We need the piece that holds and insulates the two charging contacts at the back of a delivery robot. 3,000 a year.

Datum: the outer face of a 2 mm steel panel, midway between the contacts. The contacts sit at x = ±30. Each is a brass stem 9 mm across, knurled for 10 mm under a 16 mm head. The head's underside stands 24 mm out from the panel, and the stem ends 4.3 mm behind the panel's outer face, where a screw clamps a 12 mm washer and a cable lug on it. That screw must not squeeze plastic or turn the stem.

The panel has 14.5 mm holes at ±30, and 4 mm holes at ±11 for 3.5 mm thread-forming screws from behind. The outer shell leaves a window of 94 x 32 mm.

It carries 54.6 V and 2 A, gets wet from mops, and is pressed by sprung contacts at every docking. It must not feed a fire.

The block has to insulate, resist burning and hold two pressed-in stems, so I mould it in flame-retardant ABS. It is a box of 92 x 30 mm, 24 mm deep and open toward the panel, with 2 mm walls. That leaves 1 mm all round in the shell's window.

A tower surrounds each stem. It runs on 4 mm past the rim, through the panel's 14.5 mm hole, so it keeps the brass off the steel. The screws, with 0.25 mm of play in their 4 mm holes, set the block's place, but at ±11 they alone would let it tilt by 0.25 / 11, or 1.3°. The towers, with 0.4 mm of play at ±30, stop it at 0.8°. Tower and front are 28 mm long together. The 28.3 mm stem therefore stands 0.3 mm proud, and the washer and lug are clamped on brass.

The bores taper for the mould, which would grip a knurl badly. I drill them to 9 mm afterwards, which leaves a straight seat about 10 mm long behind the front face, just where the knurl sits. Two bosses at ±11 take the screws.

The part in CadQuery (millimetres):

```python
"""Dock block."""

import math
import cadquery as cq


def tan(degrees):
    return math.tan(math.radians(degrees))


SIDES = (-1, 1)
DRAFT = 1
EASE, ROOT_R = 0.4, 1  # radii in the inside corners: between walls as a share of the wall, and at the roots of the towers; those of the screw bosses stay square
BOSS_D, BOSS_PILOT = 7.2, 2.9  # for 3.5 thread-forming screws
DOCK_W = 92
DOCK_H = 30
DOCK_OUT = 24
DOCK_WALL = 2
DOCK_PILOT = 4
DOCK_SCREWS = 22
CONTACT_PITCH = 60
CONTACT_STEM = 9
CONTACT_KNURL = 10


def oblong(width, height, radius, inset=0):
    """A rounded rectangle, moved in by inset."""
    return cq.Sketch().rect(width - 2 * inset, height - 2 * inset).vertices().fillet(radius - inset)


def tapered(width, depth, radius, height, draft=DRAFT, inset=0):
    """A prism on z = 0 that narrows by its draft."""
    base = oblong(width, depth, radius, inset)
    top = oblong(width, depth, radius, inset + height * tan(draft))
    return (
        cq.Workplane("XY")
        .placeSketch(base, top.moved(cq.Location(cq.Vector(0, 0, height))))
        .loft(ruled=True)
    )


def peg(at, way, diameter, length, draft=DRAFT):
    """A cone that starts at a point with this diameter and widens along way."""
    return cq.Workplane(
        obj=cq.Solid.makeCone(
            diameter / 2, diameter / 2 + length * tan(draft), length, cq.Vector(*at), cq.Vector(*way)
        )
    )


def dock_moulding():
    """Insulates the two dock contacts; its rim stands on z = 0."""
    ceiling = DOCK_OUT - DOCK_WALL
    room = (
        tapered(DOCK_W, DOCK_H, 4, ceiling, inset=DOCK_WALL)
        .faces(">Z")
        .edges()
        .fillet(EASE * DOCK_WALL)
    )
    dock = tapered(DOCK_W, DOCK_H, 4, DOCK_OUT).cut(room)
    for side in SIDES:
        x = side * CONTACT_PITCH / 2
        dock = dock.union(
            peg((x, 0, -DOCK_PILOT), (0, 0, 1), CONTACT_STEM + 2 * DOCK_WALL + 0.5, DOCK_OUT + DOCK_PILOT - 1)
        )
        dock = dock.cut(
            peg((x, 0, DOCK_OUT), (0, 0, -1), CONTACT_STEM - 2 * CONTACT_KNURL * tan(DRAFT), DOCK_OUT + DOCK_PILOT)
        )

    # the roots of the towers, on the ceiling of the room
    dock = (
        dock.edges("%CIRCLE")
        .filter(lambda e: abs(e.Center().z - ceiling) < 0.01 and e.radius() > CONTACT_STEM / 2)
        .fillet(ROOT_R)
    )

    # bosses for thread-forming screws
    for side in SIDES:
        tip = (side * DOCK_SCREWS / 2, 0, 0)
        dock = dock.union(peg(tip, (0, 0, 1), BOSS_D, DOCK_OUT - 1, DRAFT * 0.75))
        dock = dock.cut(peg(tip, (0, 0, 1), BOSS_PILOT, ceiling, -DRAFT * 0.6))
    return dock


result = (
    dock_moulding()
    .copyWorkplane(cq.Workplane("XY", origin=(0, 0, DOCK_OUT)))
    .rarray(CONTACT_PITCH, 1, 2, 1)  # straight seats for the knurls
    .hole(CONTACT_STEM)
)
```
